Guide rings are needed to keep a robot's 30 mm wide belt track on its toothed wheels, one at each end of four wheels, so 1,600 a year. Each wheel is 54.65 mm across and 31.2 mm wide, with a recess of 42 mm, 4 mm deep, in each end, and a plate stands 1.9 mm beyond each end face. On the wheel the belt's outer land lies at a radius of 28.7 mm and the tips of its outer ribs, which grip the ground, at 32.1 mm; on two of the wheels a fixed 35 mm disc sits inside the ring, and in a skidding turn the belt pushes sideways with up to 120 N.

A separate ring leaves the wheel's grooves open at both ends for the cutter. It is turned from 6061 tube in one chucking and parted off.

- The rim's 62 mm gives a radius of 31 mm: 2.3 mm above the belt's land, so the belt can't climb out easily, yet 1.1 mm below the rib tips, so the rim stays off flat ground.
- At 1.2 mm thick it clears the plate by 0.7 mm. Should the belt work it loose, the plate stops it while 3 mm of spigot is still in the wheel.
- The spigot is 42.08 mm across, a press fit of 0.08 mm. It is 3.7 mm long, 0.3 mm short of the recess, so the rim seats against the teeth.
- The 36 mm bore leaves 0.5 mm round the fixed disc.
- A 0.3 mm chamfer on the rim's inner edge leads the belt in.

CAD program (CadQuery, mm):

```python
"""Flange. The face that lies on the teeth is z = 0; the spigot points down."""

import cadquery as cq

LEAD = 0.5  # lead-in at the spigot's end
FLANGE_D, FLANGE_T = 62, 1.2
RECESS_D, RECESS_DEPTH, FLANGE_BORE, FLANGE_PRESS = 42, 4, 36, 0.08


def turned(profile):
    """A solid of revolution about z through (radius, z) corners."""
    return cq.Workplane("XZ").polyline(profile).close().revolve(360, (0, 0, 0), (0, 1, 0))


bore, spigot, rim, depth = FLANGE_BORE / 2, (RECESS_D + FLANGE_PRESS) / 2, FLANGE_D / 2, RECESS_DEPTH - 0.3

result = turned([(bore, FLANGE_T), (bore, -depth), (spigot - LEAD, -depth), (spigot, LEAD - depth), (spigot, 0), (rim - 0.3, 0), (rim, 0.3), (rim, FLANGE_T)])
```
